- Lines a hole in a 12 mm thick plate, at the joints of a heavy tilting linkage.
- Seat 36 mm; pin or trunnion of 29.94 mm. Grease comes out of the pin at the middle of the plate's thickness.
- On one side the next steel face is 3 mm or slightly more from the plate, and must not rub on it. On the other side a part may come within 0.5 mm.
- Load: 18 kN in normal work, 29 kN with the cylinder pulling at its relief pressure. Slow swinging, 5 degrees a second at most.
- 720 a year, wanted as one spare part for every joint of this kind.

There is no room for a long bearing, so the plate's thickness sets the length: 11.8 mm, just under the 12, so nothing stands out behind. The 2.8 mm flange, 48 mm across, keeps the next face off the plate and also carries load in its bore.

With a bearing length of about 12 mm, 18 kN gives 50 MPa and the relief pressure 80. That is high, and bearable only because the joint is slow and well greased. So a groove 2 mm wide and 0.8 deep runs round the bore at the middle of the plate, where the pin lets its grease out, and spreads it whatever the angle.

Phosphor bronze, turned from cored bar. The outside is 36.05 mm for a press fit, and the bore is sized again once the bush is in.

The model, in CadQuery:

```python
"""Link bush."""

import cadquery as cq

LUG = 12
PRESS = 0.05  # bronze bushes in their seats; their bores are sized again after pressing
FLANGE_T = 2.8  # thrust flange of every bush
HEAD_PIN_D = 30
HEAD_SEAT = 36


def bush(bore, seat, length):
    """Its flange stands on z = 0."""
    r, out, flange = bore / 2, (seat + PRESS) / 2, seat / 2 + 6
    return (
        cq.Workplane("XZ")
        .polyline([
            (r, -length),
            (out - 0.5, -length),
            (out, 1 - length),
            (out, 0),
            (flange, 0),
            (flange, FLANGE_T),
            (r + 0.5, FLANGE_T),
            (r, FLANGE_T - 0.5),
        ])
        .close()
        .revolve(360, (0, 0), (0, 1))
    )


GREASE_GROOVE = (HEAD_PIN_D + 1.6, 2)

d, width = GREASE_GROOVE
groove = cq.Workplane("XY", origin=(0, 0, (width - LUG) / 2)).circle(d / 2).extrude(-width)
sleeve = bush(HEAD_PIN_D, HEAD_SEAT, LUG - 0.2).cut(groove)

result = sleeve
```
